Vapour leaves the top of a cooling coil through this pipe and passes to a copper suction line lower down. Two are needed per unit, 2,000 a year.

Use the pipe's lower end as datum, with x level and pointing towards the coil. There the pipe enters a crimped connector for 28.6 mm tube, which grips its first 20 mm; the pipe must leave it along x. The upper end is 118 mm further along x, 235 mm to the side and 469 mm higher. It also has to point along x, and it passes through an aluminium header cap 6 mm thick, from x = 112 to 118, where it is welded. The pipe is cold and sweats. It must hold 65 bar without bursting. Our bender needs a centreline radius of twice the tube's diameter.

The trouble is the short distance along x. Two square bends of 57.2 mm radius use 114.4 of the 118 mm, leaving under 4 mm of straight pipe for both ends together. The connector alone wants 20.

So the rising leg leans back. The pipe runs out to a corner at x = 86, climbs 525 mm on the slant while returning to x = 46, then turns towards the coil again. Each bend becomes 94°, and the ends keep about 24 mm straight in the connector and 10 mm at the cap. Both bends lie in one plane, which makes the pipe easy to bend and check.

It is 28.6 x 1.5 mm 6063 aluminium, which welds to the cap without mixing metals. It is bent soft on a mandrel and then hardened to T6, but the weld softens it again, so I count on soft strength only: at 65 bar the wall carries 6.5 x 25.6 / 3 = 55 MPa, against about 90 at breaking.

CAD program (FreeCAD, mm):

```python
"""Outlet pipe, drawn lying flat: origin and x are the brief's, and y runs up the slant, which in the unit goes 235 mm to the side and 469 mm up."""

import math
import FreeCAD as App
import Part
from FreeCAD import Vector

FIN_PITCH = 1.25
FOLDS = 457
HEADER_D = 60
CAP_OFF = 10
FIN_L = (FOLDS - 1) * FIN_PITCH
CORE_H = FIN_L + HEADER_D + 4
LEAN = 24
COIL_X = 602
SIN, COS = math.sin(math.radians(LEAN)), math.cos(math.radians(LEAN))
SLAB_FOOT = (334, 56)
SUCTION_AT = (315, 157)
APEX = (SLAB_FOOT[0] - CORE_H * SIN, SLAB_FOOT[1] + CORE_H * COS)
JOINT_X = 484
PIPE_WALL = 1.5
GAS_D = 28.6
OUTLET_AT = (APEX[0] + CAP_OFF * SIN, APEX[1] - CAP_OFF * COS)
OUTLET_RISE = math.dist(SUCTION_AT, OUTLET_AT)
OUTLET_PATH = [(0, 0), (86, 0), (46, OUTLET_RISE), (COIL_X - JOINT_X, OUTLET_RISE)]
d = GAS_D
wall = PIPE_WALL
radius = 2 * GAS_D

# Both bends turn by the same angle, from +X to the riser and back
start, low, high, end = [Vector(x, y, 0) for x, y in OUTLET_PATH]
riser = math.atan2(high.y - low.y, high.x - low.x)
setback = radius * math.tan(riser / 2)
along_x = Vector(setback, 0, 0)
along_riser = Vector(setback * math.cos(riser), setback * math.sin(riser), 0)

# Middle of each bend, measured from its centre
to_mid = Vector(radius * math.sin(riser / 2), -radius * math.cos(riser / 2), 0)
low_mid = low - along_x + Vector(0, radius, 0) + to_mid
high_mid = high + along_x - Vector(0, radius, 0) - to_mid

path = Part.Wire([
    Part.LineSegment(start, low - along_x).toShape(),
    Part.Arc(low - along_x, low_mid, low + along_riser).toShape(),
    Part.LineSegment(low + along_riser, high - along_riser).toShape(),
    Part.Arc(high - along_riser, high_mid, high + along_x).toShape(),
    Part.LineSegment(high + along_x, end).toShape(),
])


def sweep_circle(r):
    profile = Part.Wire([Part.Circle(start, Vector(1, 0, 0), r).toShape()])
    return path.makePipeShell([profile], True, False)


result = sweep_circle(d / 2).cut(sweep_circle(d / 2 - wall))
Part.show(result)
```
